When a racing quadcopter hits a gate, something must keep its battery from shooting forward. The pack is 34 mm wide, its front face is at y = -40 (y aft of the craft's centre), and it spans 8 to 35 mm above the deck. A foam pad 28 mm wide, 22 mm high and 3 mm thick goes between, centred 21 mm above the deck, and passes on 37 N. The 2 mm deck ends at y = -36 and has two M2 clearance holes at x = ±11.2, y = -32. Camera leads hang ahead, so nothing may reach past y = -46. We build 10,000 craft a year with one each, and they fly over damp grass.

The stop takes 37 N about 20 mm above its foot, in a space only 3 mm deep ahead of the pad. An ABS wall that filled this depth would still bend more than thin sheet metal, so I use an L of 1.2 mm 5052-H32 aluminium, blanked and bent across the grain, then anodised.

It is 30 mm wide, to back the whole pad. The worst section is where the foot leaves the deck's edge: 37 x 20.4 / (30 x 1.2² / 6) = 105 MPa, against a yield of about 195 MPa.

The upright stands 33 mm above the deck, just over the top of the pad. The foot runs back to y = -28, past the two 2.4 mm screw holes. The bend's inside radius equals the sheet's thickness, and the free corners are rounded by 2 mm, since hands and camera leads pass close by.

CAD program (build123d, mm):

```python
"""Battery stop. The deck's top lies at z = 48; y counts aft from the craft's centre."""

import math
from build123d import *

PLATE_T = 2
DECK_Z = 46
DECK_TOP = DECK_Z + PLATE_T
BATTERY_SIZE = (34, 76, 27)
BATTERY_Y = -2
STOP_HALF, STOP_T, STOP_TOP, STOP_FOOT_Y, STOP_CORNER, STOP_SCREW_AT = 15, 1.2, 81, -28, 2, (11.2, -32)  # the pack's front stop
STOP_HOLE_D = 2.4
STOP_PAD_SIZE = (28, 22, 3)
STOP_Y = BATTERY_Y - BATTERY_SIZE[1] / 2 - STOP_PAD_SIZE[2]


def outline(points, mode=Mode.ADD):
    """A polygon in the open sketch, whichever way round its points go."""
    anticlockwise = sum(a[0] * b[1] - a[1] * b[0] for a, b in zip(points, points[1:] + points[:1])) > 0
    return Polygon(*(points if anticlockwise else points[::-1]), align=None, mode=mode)


def corners(sketch, points):
    return [v for v in sketch.vertices() if any(math.dist((v.X, v.Y), p) < 0.01 for p in points)]


STOP_SCREWS = [(x * STOP_SCREW_AT[0], STOP_SCREW_AT[1]) for x in (-1, 1)]

outer = [(STOP_FOOT_Y, DECK_TOP), (STOP_Y - STOP_T, DECK_TOP), (STOP_Y - STOP_T, STOP_TOP)]
inner = [(STOP_FOOT_Y, DECK_TOP + STOP_T), (STOP_Y, DECK_TOP + STOP_T), (STOP_Y, STOP_TOP)]
with BuildPart() as stop:
    with BuildSketch(Plane.YZ) as profile:
        outline(outer + inner[::-1])
        fillet(corners(profile, inner[1:2]), STOP_T)
        fillet(corners(profile, outer[1:2]), 2 * STOP_T)
    extrude(amount=STOP_HALF, both=True)
    fillet(stop.edges().filter_by(Axis.Z).group_by(Axis.Y)[-1] + stop.edges().filter_by(Axis.Y).group_by(Axis.Z)[-1], STOP_CORNER)
    with Locations(*[(x, y, DECK_TOP + STOP_T) for x, y in STOP_SCREWS]):
        Hole(STOP_HOLE_D / 2, STOP_T)

result = stop.part
```
